Cut tea shoots fly up through a nozzle into a hose. This piece joins the two and is pulled out every day for washing, with the hose still on it.

- Datum: the nozzle's top face, on its axis.
- The nozzle has a socket 30.08 mm wide and 12 mm deep, and below it a 27 mm bore.
- A 3 mm shelf with a 30.5 mm hole lies on the datum. Two M3 cap screws hold the nozzle to it, 19 mm to either side of the axis; their heads are 5.5 mm wide and stand 3 mm above the shelf.
- An M4 set screw comes in from the side, 7 mm below the datum. It must hold the piece, and free it when slackened.
- The hose is 30 mm inside and 37 mm outside. Its clip is 12 mm wide.
- Food contact, wet, with light hose pull only.
- 40 a year.

Shoots must not meet a ledge, so the bore is 27 mm, the same as the nozzle's below it. The outside is 30 mm but for one groove. That slides into the socket with 0.08 mm of play, passes the shelf and fits the hose, so the piece is a plain tube turned from 304 bar. The steel stands daily washing and food contact.

It is 36 mm long: 12 mm fills the socket, and 21 mm stands above the shelf. The hose's wall meets the nozzle's two screw heads 3 mm above the shelf, which leaves 18 mm for the hose and its 12 mm clip.

The set screw enters a groove 4.5 mm wide and 0.6 mm deep, centred 7 mm below the datum. The groove runs all the way round, so the spout goes back at any angle and the hose is not forced to twist. It leaves 0.9 mm of wall, enough for a screw that only has to keep the spout from lifting out.

The model, in FreeCAD:

```python
"""Hose spout. Plugs into the nozzle through the shelf, and a set screw enters its groove. For washing it pulls out with hose and clip on it;
that lays open the two screws that hold the nozzle to the shelf."""

import FreeCAD as App
import Part
from FreeCAD import Vector

SPOUT_D = 30
SPOUT_L = 24
SPOUT_BORE = 27
SPOUT_PILOT = 12
SPOUT_GROOVE = (28.8, 4.5)
SPOUT_LOCK_Z = -7


def steps(z, *runs):
    """Points (r, z) of cylinders that follow one another from z: (diameter, where it ends)."""
    points = []
    for d, end in runs:
        points += [(d / 2, z), (d / 2, end)]
        z = end
    return points


def half_section(outside, inside, edge=0.3):
    """The half section between two contours that run the same way; its square outer corners get a lead-in."""
    ring = [Vector(r, 0, z) for r, z in outside + inside[::-1]]
    if sum(a.cross(b).y for a, b in zip(ring, ring[1:] + ring[:1])) > 0:
        ring.reverse()
    points = []
    for a, b, c in zip(ring[-1:] + ring[:-1], ring, ring[1:] + ring[:1]):
        u, v = (b - a).normalize(), (c - b).normalize()
        broken = edge and b.x > 0 and u.cross(v).y < -0.99 and min((b - a).Length, (c - b).Length) > 2.5 * edge
        points += [b - u * edge, b + v * edge] if broken else [b]
    return Part.Face(Part.makePolygon(points + points[:1]))


d, w = SPOUT_GROOVE
outside = steps(SPOUT_L, (SPOUT_D, SPOUT_LOCK_Z + w / 2), (d, SPOUT_LOCK_Z - w / 2), (SPOUT_D, -SPOUT_PILOT))
inside = steps(SPOUT_L, (SPOUT_BORE, -SPOUT_PILOT))

result = half_section(outside, inside).revolve(Vector(0, 0, 0), Vector(0, 0, 1), 360)
Part.show(result)
```
